A drone's tailplane has a NACA 0013 section of constant 200 mm chord, and this is its upper skin. From the trailing edge forward, the elevator hinges at 47 mm with a nose of 7.2 mm radius and swings 25° each way; a web stands from 56 to 59 mm and a 14 mm spar at 140 mm. Corner pieces begin 583.4 mm either side of the middle, and 3 mm ribs stand at the middle and 284 mm out. The tailplane bears up to 160 N. A separate strip closes the leading edge, and the servo is reached from below. Outdoor use, 60 a year.

The load is light: 160 N over 0.23 m² is 0.7 kPa. The skin mainly keeps the section's shape and, bonded to web, ribs and nose strip, makes a tube that resists twist. For that 0.8 mm plywood is enough. With a constant chord it is a plain rectangle, laser-cut and bent over one straight form.

It runs 1,166 mm, stopping 0.25 mm short of each corner piece. In front it ends about 3 mm behind the leading edge, since plywood won't follow the 4 mm nose radius, and the strip laps over it.

The rear edge sits at 52 mm, 5 mm ahead of the hinge. That is just past the elevator's nose at 54 mm, so the skin shrouds the gap, with about 1.4 mm between them while the round nose turns. Since the servo is served from below, this skin has no openings at all.

The model, in CadQuery:

```python
"""Stabiliser upper skin."""

import math
import cadquery as cq

SEAM = 0.5  # gap between panels that come apart
SKIN_FROM = 0.12
BOOM_X = 800
FIN_LEAN, FIN_L = 27, 400
TAIL_CHORD = 200
CORNER_LEG = 35
THICK = 0.13  # NACA 0013
SKIN = 0.8
TAIL = 0.3  # half the gap between the skins at the trailing edge
STAB_X = BOOM_X - FIN_L * math.sin(math.radians(FIN_LEAN))
STAB_END = STAB_X - CORNER_LEG
HINGE_Y = 47  # hinge line
SHROUD = 5


def contour(s):
    """The outer surface: s runs from 0 at the nose to 1 at the trailing edge."""
    u = s * s
    half = 5 * THICK * (0.2969 * s - 0.126 * u - 0.3516 * u**2 + 0.2843 * u**3 - 0.1036 * u**4)
    return TAIL_CHORD * (1 - u), TAIL_CHORD * half + (SKIN + TAIL) * u


def under(s, depth):
    """The point that lies so deep under the surface, in the same section."""
    (y, z), (y0, z0), (y1, z1) = (contour(s + ds) for ds in (0, -1e-4, 1e-4))
    run = math.hypot(y1 - y0, z1 - z0)
    return y + depth * (z0 - z1) / run, z + depth * (y1 - y0) / run


TAIL_SKIN_AFT = HINGE_Y + SHROUD
HALF_SPAN = STAB_END - SEAM / 2

steps = [k / 20 for k in range(21)]
outer, inner = ([under(SKIN_FROM + (1 - SKIN_FROM) * t, depth) for t in steps] for depth in (0, SKIN))

# A sheet that follows the upper face, from behind the nose to the trailing edge
sheet = (
    cq.Workplane("YZ")
    .spline(outer, parameters=steps)
    .lineTo(*inner[-1])
    .spline(inner[::-1], parameters=steps)
    .close()
    .extrude(HALF_SPAN, both=True)
)

# Room for the elevator
aft = cq.Workplane("XY").box(2 * HALF_SPAN + 20, TAIL_SKIN_AFT + 20, 120).translate((0, (TAIL_SKIN_AFT - 20) / 2, 0))

result = sheet.cut(aft)
```
